The wheel turns a wiper crank and also carries its parking switch. Heights count from the worm's axis.
- Steel worm: one start, right-handed, lead 3.95 mm, pitch diameter 11.1 mm, pressure angle 20 degrees, grooves 2.6 mm wide at the pitch line. Centre distance 37 mm, reduction 50:1.
- Output shaft, 12 mm, with a serrated head 18 mm across from -2.5 to +5.5. A thrust washer lies on the wheel at +8.
- Brass contact plate, 0.5 mm thick, 43 mm across, with a 38-degree window, a tab reaching 27 mm from the axis, a 5 mm hole in the middle and three 2.8 mm holes on a 5.2 mm radius. Its face is at -6. Spring contacts run over it from 7.6 mm radius outwards, and over insulating, level ground where brass is missing.
- Housing: 34.5 mm radius at its open end, below the wheel, drafted to 33.8 mm beside the wheel's upper edge.
- Stall torque 30 N m, from a motor with a thermal protector. Greased, -30 to +80 °C.
- 300,000 a year.

Acetal runs quietly on a steel worm and insulates, so one moulding serves as gear and switch base. It is moulded round the shaft's serrated head, and the 50 teeth are then hobbed true to the shaft. They must be moulded first, about 0.15 mm full on each flank, in a toothed ring that turns as the wheel leaves it: a rim without teeth would be 5.1 mm thick and could hold voids just where the roots come. The model still has the teeth as hobbed, and lacks this allowance for the mould.

The worm's grooves are wide, so the teeth can be 2.4 mm thick at a pitch of 3.95. At stall they carry 30 / 0.0315 = 950 N. Shared by the teeth in mesh, I estimate 40 to 65 MPa at the roots. That should do for a short stall in the cold, but not for a long one when hot. The motor's thermal protector must therefore cut off a hot stall before the teeth creep, and its trip time has to be set by stalls at +80 °C. That alone may not save them: with a lead angle of only 6.5 degrees the worm hardly runs back, so the wiper arms, wound up by the stall, still press on the teeth when the motor is off. Those stalls must therefore stay blocked after the cut-off, and if the teeth creep then, the wheel needs a plastic that is stronger when hot, such as PEEK.

The face is 12 mm wide. A 2.5 mm web, 2 mm over the brass plate, suits the 2.3 mm of rim behind the teeth and keeps the moulding even, and 25 ribs, one behind every second tooth, hold up the rim. The 24 mm hub rises to the thrust washer.

The plate lies in a recess 0.5 mm deep, flush with the acetal in its window. Three pegs are staked over it, and their heads end at 7.1 mm radius, inside the contacts.

CAD program (CadQuery, mm):

```python
"""Worm wheel. Heights here count from the top of the plate that carries the gearbox, so the worm's axis lies at -42."""

from math import acos, atan2, cos, degrees, hypot, pi, radians, sin, tan
import cadquery as cq

PLATE_T = 2
GEAR_YAW = -9
JOURNAL_PLAY = 0.05
TAPER = 1 / 3  # of the shaft's serrated cone, which takes the crank under an M8 nut
ARM_THREAD = 8
ARM_PITCH = 1.25
CRANK_Z = 2.5
CRANK_PARK = 180
CRANK_SEAT = 5
MODULE = 1.25
TEETH = 50
FACE = 12
HELIX = 6.5
WORM_Z = -42
TOOTH_GAIN = 0.45  # the acetal teeth are thicker than half a pitch, the steel thread thinner
WHEEL_RIM, WHEEL_WEB, WHEEL_RIBS, WHEEL_RIB = 5.1, 2.5, TEETH // 2, 1.5  # a rib backs every second tooth
WHEEL_D = MODULE * TEETH / cos(radians(HELIX))
WORM_LEAD = pi * WHEEL_D / TEETH
END_PLAY = 0.3
SHAFT_D, SHAFT_FOOT, SHAFT_HEAD, SHAFT_TIP, SHAFT_SHIM, SHAFT_WIRE = 12, -44.5, (18, 8), 17.3, (18, 1), 1
CEILING = -33
PARK_RADII, PARK_T, PARK_PLAY, PARK_WINDOW, BRAKE_TAB = (2.5, 21.5), 0.5, 0.15, 38, 20  # window and tab in degrees
PEG_R, PEG_D, PEG_HEAD = 5.2, 2.5, (3.8, 0.7)
BLADE_X = (-13, -4, 5, 14, 23)
RIVET_Y = 14
FINGER_REACH = 22
WHEEL_UNDER = WORM_Z - FACE / 2


def turned(*profile):
    """A body of revolution about z from (radius, height) corners."""
    return cq.Workplane("XZ").polyline(profile).close().revolve(360, (0, 0, 0), (0, 1, 0))


def oblong(x0, x1, y0, y1, r):
    centre = ((x0 + x1) / 2, (y0 + y1) / 2)
    return cq.Sketch().push([centre]).rect(x1 - x0, y1 - y0).reset().vertices().fillet(r)


def cone(r, low, high):
    """A serrated seat; like threads, serrations are drawn smooth."""
    return [(r, low), (r - TAPER / 2 * (high - low), high)]


def m8_end(shoulder, tip):
    """A rolled thread, which stops one pitch short of its shoulder."""
    r, blank = ARM_THREAD / 2, (ARM_THREAD - 0.65 * ARM_PITCH) / 2
    return [(blank, shoulder), (blank, shoulder + ARM_PITCH), (r, shoulder + ARM_PITCH), (r, tip - 1.5), (r - 1.5, tip), (1, tip), (0, tip - 0.4)]


CRANK_CONE = CRANK_Z - 0.6
SHAFT_GROOVE = SHAFT_SHIM[1] - PLATE_T + END_PLAY
LIVE_TIP, EARTH_TIP = ((x, RIVET_Y - FINGER_REACH) for x in BLADE_X[3:])
PEGS = [(PEG_R * cos(a), PEG_R * sin(a)) for a in (radians(120 * k) for k in range(3))]


def make_output_shaft():
    """Its head is serrated for the wheel, its cone for the crank."""
    r, root, head = (SHAFT_D - JOURNAL_PLAY) / 2, (SHAFT_D - SHAFT_WIRE) / 2, SHAFT_HEAD[0] / 2
    neck, groove_top, seat = SHAFT_FOOT + SHAFT_HEAD[1], SHAFT_GROOVE + SHAFT_WIRE + 0.1, CRANK_Z + CRANK_SEAT
    return turned((0, SHAFT_FOOT), (head, SHAFT_FOOT), (head, neck), (r, neck), (r, SHAFT_GROOVE), (root, SHAFT_GROOVE), (root, groove_top), (r, groove_top),
                  *cone(r, CRANK_CONE, seat), *m8_end(seat, SHAFT_TIP))


def park_pocket():
    """The recess for the brass plate. One spring contact always runs on the brass. Near park a second runs onto the acetal in the plate's window, and then a third meets its tab."""
    under = cq.Workplane("XY", origin=(0, 0, WHEEL_UNDER))
    pocket = under.circle(PARK_RADII[1] + PARK_PLAY).circle(PARK_RADII[0] - PARK_PLAY).extrude(PARK_T)
    # the pocket has play all round, so the window shrinks and the tab grows
    for (x, y), angle, inward, play in ((LIVE_TIP, PARK_WINDOW, 3, -PARK_PLAY), (EARTH_TIP, BRAKE_TAB, 5, PARK_PLAY)):
        track, turn = hypot(x, y), degrees(atan2(y, x)) - CRANK_PARK + GEAR_YAW
        half = track * sin(radians(angle / 2)) + play
        patch = (
            cq.Workplane("XY", origin=(0, 0, WHEEL_UNDER))
            .placeSketch(oblong(track - inward - play, track + 3 + play, -half, half, 0.8 + play))
            .extrude(PARK_T)
            .rotate((0, 0, 0), (0, 0, 1), turn)
        )
        pocket = pocket.union(patch) if play > 0 else pocket.cut(patch)
    pegs = cq.Workplane("XY", origin=(0, 0, WHEEL_UNDER)).pushPoints(PEGS).circle(PEG_D / 2).extrude(PARK_T)
    return pocket.cut(pegs)


def wheel_blank():
    """The worm wheel's body round its shaft, before the teeth and the peg heads are drawn."""
    r, top, web, hub = WHEEL_D / 2 + MODULE, WORM_Z + FACE / 2, WHEEL_UNDER + WHEEL_WEB, CEILING - SHAFT_SHIM[1]
    wheel = turned((0, WHEEL_UNDER), (r, WHEEL_UNDER), (r - 0.12, top), (r - WHEEL_RIM, top), (r - WHEEL_RIM - 0.1, web), (12.3, web), (12, hub), (0, hub))
    rib = (
        cq.Workplane("XY", origin=(0, 0, web))
        .placeSketch(oblong(11, r - WHEEL_RIM + 1, -WHEEL_RIB / 2, WHEEL_RIB / 2, 0.5))
        .extrude(top - 1 - web, taper=0.6)
    )
    for k in range(WHEEL_RIBS):
        wheel = wheel.union(rib.rotate((0, 0, 0), (0, 0, 1), 360 / WHEEL_RIBS * k - CRANK_PARK + GEAR_YAW))
    return wheel.cut(make_output_shaft()).cut(park_pocket())


def toothed_outline():
    pitch, pressure = WHEEL_D / 2, radians(20)
    base = pitch * cos(pressure)
    involute = lambda a: tan(a) - a
    half = lambda r: (WORM_LEAD / 2 + TOOTH_GAIN) / WHEEL_D + involute(pressure) - involute(acos(base / r))
    radii = (pitch - 1.25 * MODULE, pitch, pitch + MODULE + 0.1)
    flank = lambda k, side: [(r * cos(a), r * sin(a)) for r in radii for a in [2 * pi * k / TEETH + side * half(r)]]
    outline = cq.Workplane("XY").moveTo(*flank(0, -1)[0])
    for k in range(TEETH):
        rising, falling = flank(k, -1), flank(k, 1)
        if k > 0:
            outline = outline.lineTo(*rising[0])
        outline = (
            outline.threePointArc(rising[1], rising[2])
            .lineTo(*falling[2])
            .threePointArc(falling[1], falling[0])
        )
    return outline.close().val()


outline, twist = toothed_outline(), degrees(tan(radians(HELIX)) * 2 / WHEEL_D)
sections = [
    outline.moved(cq.Location((0, 0, WORM_Z + z), (0, 0, 1), twist * z - CRANK_PARK + GEAR_YAW))
    for z in (-FACE / 2 - 2, FACE / 2 + 3)
]
teeth = cq.Workplane(obj=cq.Solid.makeLoft(sections, True))
peg_heads = (
    cq.Workplane("XY", origin=(0, 0, WHEEL_UNDER))
    .pushPoints(PEGS)
    .circle(PEG_HEAD[0] / 2)
    .extrude(-PEG_HEAD[1])
)

result = wheel_blank().intersect(teeth).union(peg_heads)
```
